Top and sides of a cover over the drive of a work positioner; separate front and back sheets close its ends and are welded to it. It keeps spatter and hands off a sealed servo motor, which must still lose its heat.

Heights are from the column's top plate, widths from its middle line:

- The top plate reaches out to 168 on each side.
- Inside stands an upright, out to 102 and up to 278 with its thickest shims, its top corners rounded by 20. Its foot reaches out to 136.
- The motor lies along the cover, its axis at 173, its body 130 square.
- Between front and back sheets: 273.
- The back sheet leaves a 5 mm gap beside and over the drive, and its slot, 168 wide, is open below the drive down to the top plate, 94 high. Air can enter there.
- The cover is lifted off by one person for service.
- It is painted after welding.
- 400 a year.

A person lifts it, and it carries nothing, so 2 mm mild steel is enough; the shell weighs about 3.6 kg. One laser-cut strip, folded four times by 45°, makes both sides, the top and the two slopes between them, with no seam along its length.

It is 298 wide and 298 high outside. That leaves 11 beside the foot and 18 over the upright at its highest shims, and the sides still stand on the top plate. The upper corners are cut off by 40, where nothing stands inside: the upright's rounded corners keep over 20 of air.

Each side has seven slots of 32 x 6, centred at a height of 226. They lie above the motor's axis, so warm air leaves there while cool air comes in round the drive. Together they open about 26 cm². Some spatter can enter, which a sealed motor stands. The length is 273, to butt against both end sheets.

The part in build123d (millimetres):

```python
"""Head hood shell. Upright is y, from the top plate; x = 0 is the middle line, and the length runs along z from the back sheet."""

import math
from build123d import *

HOOD_WIDTH, HOOD_CHAMFER, HOOD_FROM, HOOD_TO, HOOD_SHEET = 298, 40, 8, 286, 2
HOOD_HEIGHT = {"Head": 298, "Tail": 268}
HOOD_BACK_SHEET = 3
Z = Vector(0, 0, 1)


def at_x(x):
    return Plane.YZ.offset(x)


def at_z(z):
    return Plane.XY.offset(z)


def rounded(corners):
    """Corners (u, v) or (u, v, radius), anticlockwise, as the circles that the outline wraps."""
    points, circles = [Vector(c[0], c[1]) for c in corners], []
    for k, corner in enumerate(corners):
        a, b = (points[k] - points[k - 1]).normalized(), (points[(k + 1) % len(points)] - points[k]).normalized()
        r = math.copysign(corner[2] if len(corner) > 2 else 0, a.cross(b).Z)
        centre = points[k] + Z.cross(a + b) * (r / (1 + a.dot(b)))
        circles.append((centre.X, centre.Y, r))
    return circles


def oblong(u0, u1, v0, v1, r=0):
    return rounded([(u0, v0, r), (u1, v0, r), (u1, v1, r), (u0, v1, r)])


def centred(width, height, r=0, u=0, v=0):
    return oblong(u - width / 2, u + width / 2, v - height / 2, v + height / 2, r)


def outline(plane, circles, inset=0):
    """The face whose edge wraps circles (u, v, radius) anticlockwise; a negative radius is a hollow."""
    circles = [(Vector(u, v), r - inset) for u, v, r in circles]
    if len(circles) == 1:
        return Face(Wire.make_circle(circles[0][1], plane.shift_origin(plane.from_local_coords(circles[0][0]))))
    sides = []
    for (a, ra), (b, rb) in zip(circles, circles[1:] + circles[:1]):
        along, lean = (b - a).normalized(), (ra - rb) / (b - a).length
        sides.append(along * lean + along.cross(Z) * math.sqrt(1 - lean ** 2))
    edges, place = [], plane.from_local_coords
    for k, (centre, r) in enumerate(circles):
        before, after, (following, r_next) = sides[k - 1], sides[k], circles[(k + 1) % len(circles)]
        if r:
            sweep = math.degrees(math.atan2(before.cross(after).Z, before.dot(after))) % math.copysign(360, r)
            edges.append(Edge.make_three_point_arc(*(place(centre + before.rotate(Axis.Z, sweep * f) * r) for f in (0, 0.5, 1))))
        edges.append(Edge.make_line(place(centre + after * r), place(following + after * r_next)))
    return Face(Wire(edges))


def prism(at, circles, start, end, inset=0):
    return Solid.extrude(outline(at(start), circles, inset), at(end).origin - at(start).origin)


def cut(*solids):
    add(list(solids), mode=Mode.SUBTRACT)


HOOD_BEND, HOOD_DEPTH = 2, HOOD_TO - HOOD_BACK_SHEET - HOOD_FROM - HOOD_SHEET


def hood_outline(end, inset=0):
    half, top, c, radius = HOOD_WIDTH / 2 - inset, HOOD_HEIGHT[end] - inset, HOOD_CHAMFER - inset * (2 - math.sqrt(2)), HOOD_BEND + HOOD_SHEET - inset
    return [(half, 0), (half, top - c, radius), (half - c, top, radius), (c - half, top, radius), (-half, top - c, radius), (-half, 0)]


end = "Head"

with BuildPart() as shell:
    add(prism(at_z, rounded(hood_outline(end) + hood_outline(end, HOOD_SHEET)[::-1]), 0, HOOD_DEPTH))
    if end == "Head":
        cut(*(prism(at_x, centred(32, 6, 2.9, 226, HOOD_DEPTH / 2 + 30 * (k - 3)), -HOOD_WIDTH, HOOD_WIDTH) for k in range(7)))

result = shell.part
```
